Design the pivot for the joints of a horse mouth speculum. Each instrument has four such joints, so 6,000 are needed a year.

- The joint: a steel arm 14 mm wide with a central slot 6.2 mm wide. A 6 mm thick blade with an 8 mm bore turns in the slot.
- The holes in the arm's two walls, 3.9 mm thick each, can be made to suit.
- It goes in from the outer face only. The inner face lies against the horse's cheek, so nothing may stand proud on either side.
- However firmly it is fitted, the walls must not pinch the blade.
- Peak load from the blade: about 6 kN, across the axis.
- It must not work loose under repeated swinging, and must stand saliva and disinfectant.

Pinching is the main risk, so this is a shoulder screw. Its 7.9 mm shank ends 10.1 mm below the top of the head, exactly at the far side of the slot. The shoulder seats there on the inner wall, and tightening cannot draw the walls together.

The 11 mm head is countersunk and the total length is 14 mm, so both ends lie flush. That leaves 2.9 mm of thread after a 1 mm run-out. An M6 × 0.5 thread gives several turns in that length and keeps a thick core; thread locker secures it.

Each wall takes about 3 kN. That is 61 MPa of shear in the shank and about 130 MPa in the thread's core. Bending adds to this at the start of the thread, the weak spot, which needs a load test. The screw is therefore turned from 420 stainless and hardened to 40 HRC. A milled cross recess, 2 mm deep at its arms, drives it.

The model, in CadQuery:

```python
"""Pivot screw."""

import cadquery as cq

ARM_W = 14
SLOT_W = 6.2
SHANK_D = 7.9
HEAD_D = 11
HEAD_LAND = 0.2
END_CHAMFER = 0.35
THREAD_D = 6
PIVOT_SCREW = (ARM_W, (ARM_W + SLOT_W) / 2)  # from the top of the head to the end, and to the shoulder
RECESS_L, RECESS_W, RECESS_DEPTH, RECESS_CONE = 6.5, 1.5, 2, 3.6  # a milled cross recess


def turned(profile):
    """A round solid from corners (radius, z)."""
    points = [(0, profile[0][1]), *profile, (0, profile[-1][1])]
    return cq.Workplane("XZ").polyline(points).close().revolve(360, (0, 0), (0, 1))


def screw_profile(end, shoulder):
    """(radius, z) from the threaded end to the top of the head."""
    thread, shank, head = THREAD_D / 2, SHANK_D / 2, HEAD_D / 2
    return [(thread - END_CHAMFER, -end), (thread, END_CHAMFER - end), (thread, -shoulder), (shank - HEAD_LAND, -shoulder),
            (shank, HEAD_LAND - shoulder), (shank, shank - head - HEAD_LAND), (head, -HEAD_LAND), (head, 0)]


size = PIVOT_SCREW

recess = (
    cq.Workplane("XY")
    .slot2D(RECESS_L, RECESS_W)
    .extrude(-RECESS_DEPTH)
    .union(cq.Workplane("XY").slot2D(RECESS_L, RECESS_W, 90).extrude(-RECESS_DEPTH))
)
cone = cq.Solid.makeCone(0, RECESS_CONE, RECESS_CONE, pnt=cq.Vector(0, 0, -RECESS_CONE / 2))

screw = turned(screw_profile(*size)).cut(recess).cut(cq.Workplane(obj=cone))

result = screw
```
